This robot walks on two points, and the tip is all that touches the floor. It must grip, soften the landing, and let the leg lean any way without changing where the controller thinks the contact is.

- It is glued to a metal plunger: a round boss 22 across and 5 long under a flange 36 across.
- With the leg upright the floor is 17 mm below the flange's face.
- The leg leans up to 45 degrees in any direction, and no metal may touch the floor.
- One tip carries the whole robot, 225 N, and more on landing.
- Clean, dry lab floor.
- Worn tips get replaced. 10 a year.

A half-ball with its centre on the flange's face keeps the contact 17 from that centre at any lean, so the controller needs only one fixed number. With no load on the tip, the flange's edge, 18 out, would reach the floor only past asin(17 / 18) = 71 degrees.

Under load the rubber yields, and at 45 degrees the edge clears the floor by only 17 - 18 x sin(45) = 4.3. Reckoned as a solid rubber ball on a flat floor, which errs on the soft side, 60 Shore A (3.6 MPa) yields 4.2 under 225 N and leaves nothing for the landing. So the tip must be of 80 Shore A (9.4 MPa). That yields 2.2, and keeps the edge clear up to about 600 N, 2.7 times the robot's weight. Whether a landing at full lean stays under that is still to be measured. Under the robot's weight the contact also lies up to 2.2 nearer the centre than the controller's 17.

Natural rubber of 80 Shore A grips a dry floor, if a little less than a softer one, and stands repeated blows. A recess 22.2 across and 5 deep takes the boss with a little room for glue. It holds the tip against side forces and leaves 12 of rubber underneath and 5 to 6 round the boss.

The tip is pressed in a two-part mould that parts at the flat face. There is no undercut, and the seam stays off the part that meets the floor. So simple a mould is bearable even for 10 a year.

The model, in CadQuery:

```python
"""Foot tip."""

import cadquery as cq

TIP_R = 17
PLUNGER_BOSS_D = 22
PLUNGER_BOSS_H = 5

result = (
    cq.Workplane("XY")
    .sphere(TIP_R)
    .split(keepBottom=True)
    .faces(">Z")
    .workplane(origin=(0, 0, 0))
    .hole(PLUNGER_BOSS_D + 0.2, PLUNGER_BOSS_H)
)
```
